A toy spacecraft car needs a see-through cockpit canopy that a child presses onto its deck by hand, without glue. The deck is crowned across at a radius of 157 mm and its spine curves through heights above the ground of 35.5 mm at x -5, 41.0 at x 25, 42.9 at x 55, 43.5 at x 90 and 43.0 at x 130 (x runs aft from a point 1.5 mm ahead of the nose); on the midline, ribbed pegs for a 3 mm bore stand at x 32.5 and x 87 with their tips at 45 and 46 mm, the deck can be recessed by 0.35 mm to suit the canopy's outline, and a tilting wing sweeps everything behind x 103. It may be leaned on by hand with 60 N and stand in the sun at 60 °C, and 50,000 a year are wanted.

Clear ABS (MABS) in a UV-stabilised grade takes the sun and the press fit, and injection moulding forms shell and peg tubes in one shot. The shape is a long blister with a nose pod and two pods on each side. It is 89 mm long and ends at x 101.5, clear of the wing.

The wall is 1.2 mm and the inside is open straight down, so no slide is needed. Round the edge runs a 1 mm rim whose underside follows the crowned deck. It sits 0.35 mm deep in the recess, so its lower edge lies below the deck around it.

Two 5.3 mm tubes reach down to the deck and take the pegs in parallel 3 mm bores with chamfered mouths. The rim and tubes both rest on the deck, so a leaning hand does not hang on the pegs.

The model, in FreeCAD:

```python
"""Canopy. A hollow blister with a nose pod and four side pods, on a rim that lies in the deck's recess."""

import math
import FreeCAD as App
import Part
from FreeCAD import Vector

DRAFT, RIB_DRAFT = 1.0, 0.6
LEAD_IN = 0.3
PEG_D = 3.0
SKIRT_Z = 27.0
DECK_SPINE = [(-5, 35.5), (25, 41.0), (55, 42.9), (90, 43.5), (130, 43.0), (170, 42.2)]
CROWN_R = 157.0
BLISTER = (62.0, 0, 30.4, 49.5, 20.0, 2.4, 0)
NOSE_POD = (31.0, 0, 41.7, 18.3, 6.0, 11.0, 0)
SIDE_PODS = [(45.3, 15.6, 42.8, 10.2, 2.9, -18.0, 90), (58.3, 16.6, 43.2, 10.7, 2.9, -18.0, 90)]
RIM_OVALS = [(61.5, 0, 40.0, 16.6), (31.5, 0, 19.0, 6.9), (45.3, 15.3, 3.5, 9.4), (58.3, 16.8, 3.5, 9.4)]  # x, y, half sizes
RIM_T = 1.0
RECESS_DEPTH = 0.35
CANOPY_T = 1.2
CANOPY_PEGS = [(32.5, 45.0), (87.0, 46.0)]  # x, height of the tip
CANOPY_TUBE_D = 5.0
ABOVE_ALL = 52.0  # clear of deck and canopy

X_AXIS, Y_AXIS, Z_AXIS = Vector(1, 0, 0), Vector(0, 1, 0), Vector(0, 0, 1)


def lean(height, angle=DRAFT):
    """How far a drafted face moves over that height."""
    return height * math.tan(math.radians(angle))


def turned(*profile):
    """A solid of revolution about Z through (radius, z) points; both ends close on the axis."""
    points = [(0, profile[0][1]), *profile, (0, profile[-1][1]), (0, profile[0][1])]
    face = Part.Face(Part.makePolygon([Vector(r, 0, z) for r, z in points]))
    return face.revolve(Vector(0, 0, 0), Z_AXIS, 360)


def cone(d, z0, z1, angle=DRAFT):
    """A round boss or core, d across at z0, that narrows toward z1."""
    return turned((d / 2, z0), (d / 2 - lean(abs(z1 - z0), angle), z1))


def bore(d, z0, z1, lead=LEAD_IN):
    """A parallel bore with a chamfered mouth at z0."""
    return turned((d / 2 + lead, z0), (d / 2, z0 + math.copysign(lead, z1 - z0)), (d / 2, z1))


def pod_place(x, y, z, pitch, heading):
    """Pitched, then turned about Z, then moved."""
    return App.Placement(Vector(x, y, z), App.Rotation(Z_AXIS, heading) * App.Rotation(Y_AXIS, -pitch))


def spheroid(x, y, z, half, radius, pitch, heading, less=0.0):
    """A blister along X, pitched and then turned about Z."""
    half -= less
    radius -= less
    # The lower half is the profile, so that the seam lies under the deck
    ellipse = Part.Ellipse(Vector(half, 0, 0), Vector(0, 0, -radius), Vector(0, 0, 0))
    arc = Part.Arc(ellipse, 0, math.pi).toShape()
    chord = Part.makeLine(Vector(-half, 0, 0), Vector(half, 0, 0))
    solid = Part.Face(Part.Wire([arc, chord])).revolve(Vector(0, 0, 0), X_AXIS, 360)
    solid.Placement = pod_place(x, y, z, pitch, heading)
    return solid


def spindle(x, y, z, half, radius, pitch, heading):
    """The same with pointed ends."""
    arc = Part.Arc(Vector(-half, 0, 0), Vector(0, 0, -radius), Vector(half, 0, 0)).toShape()
    chord = Part.makeLine(Vector(half, 0, 0), Vector(-half, 0, 0))
    solid = Part.Face(Part.Wire([arc, chord])).revolve(Vector(0, 0, 0), X_AXIS, 360)
    solid.Placement = pod_place(x, y, z, pitch, heading)
    return solid


def spindle_room(x, y, z, half, radius, pitch, heading, less):
    """The hollow under a spindle whose wall is less thick, open straight down."""
    sweep_r = (half**2 + radius**2) / (2 * radius) - less
    radius -= less
    half = math.sqrt(radius * (2 * sweep_r - radius))
    place = pod_place(x, y, z, pitch, heading)
    arcs = [
        Part.Arc(Vector(side * half, 0, 0), Vector(0, side * radius, 0), Vector(-side * half, 0, 0)).toShape()
        for side in (-1, 1)
    ]
    lens = Part.Face(Part.Wire(arcs))
    lens.Placement = place
    chord = Part.makeLine(Vector(-half, 0, 0), Vector(half, 0, 0))
    roof = Part.Face(Part.Wire([arcs[1], chord])).revolve(Vector(0, 0, 0), X_AXIS, 180)
    roof.Placement = place
    return roof.fuse(lens.extrude(Vector(0, 0, -6)))


def under_deck(lift=0.0):
    """All that lies under the deck's crowned surface, raised by lift."""
    reach = 45.0
    fall = CROWN_R - math.sqrt(CROWN_R**2 - reach**2)
    sections = []
    for x, z in DECK_SPINE:
        left = Vector(x, -reach, z + lift - fall)
        right = Vector(x, reach, z + lift - fall)
        crown = Part.Arc(left, Vector(x, 0, z + lift), right).toShape()
        sides = Part.makePolygon([right, Vector(x, reach, lift), Vector(x, -reach, lift), left])
        sections.append(Part.Wire([crown] + sides.Edges))
    return Part.makeLoft(sections, True, False, False, 8)


def deck_height(x, y):
    upright = Part.makeLine(Vector(x, y, -1), Vector(x, y, ABOVE_ALL))
    return max(vertex.Z for vertex in under_deck().common(upright).Vertexes)


def canopy_plan():
    """The outline of the canopy's rim, as overlapping ovals."""
    ovals = []
    for x, y, along, across in RIM_OVALS:
        for cy in {y, -y}:
            if along > across:
                major, minor = Vector(x + along, cy, 0), Vector(x, cy + across, 0)
            else:
                major, minor = Vector(x, cy + across, 0), Vector(x - along, cy, 0)
            ellipse = Part.Ellipse(major, minor, Vector(x, cy, 0))
            ovals.append(Part.Face(Part.Wire([ellipse.toShape()])))
    return ovals


def both_sides(pods):
    return [(x, side * y, *rest, side * heading) for x, y, *rest, heading in pods for side in (-1, 1)]


room = spheroid(*BLISTER, less=CANOPY_T)
room = room.fuse(spheroid(*NOSE_POD, less=CANOPY_T))
for pod in both_sides(SIDE_PODS):
    room = room.fuse(spindle_room(*pod, CANOPY_T))
# Tubes for the deck's pegs
for x, _ in CANOPY_PEGS:
    room = room.cut(cone(CANOPY_TUBE_D, SKIRT_Z, ABOVE_ALL, -RIB_DRAFT).translated(Vector(x, 0, 0)))

canopy = under_deck(RIM_T - RECESS_DEPTH)
canopy = canopy.fuse(spheroid(*BLISTER))
canopy = canopy.fuse(spheroid(*NOSE_POD))
for pod in both_sides(SIDE_PODS):
    canopy = canopy.fuse(spindle(*pod))
columns = [oval.extrude(Vector(0, 0, ABOVE_ALL)) for oval in canopy_plan()]
canopy = canopy.common(columns[0].multiFuse(columns[1:]))
canopy = canopy.cut(room)
canopy = canopy.cut(under_deck(-RECESS_DEPTH))
for x, tip in CANOPY_PEGS:
    hole = bore(PEG_D, deck_height(x, 0) - RECESS_DEPTH - 0.2, tip + 0.3, 0.5)
    canopy = canopy.cut(hole.translated(Vector(x, 0, 0)))

result = canopy
Part.show(result)
```
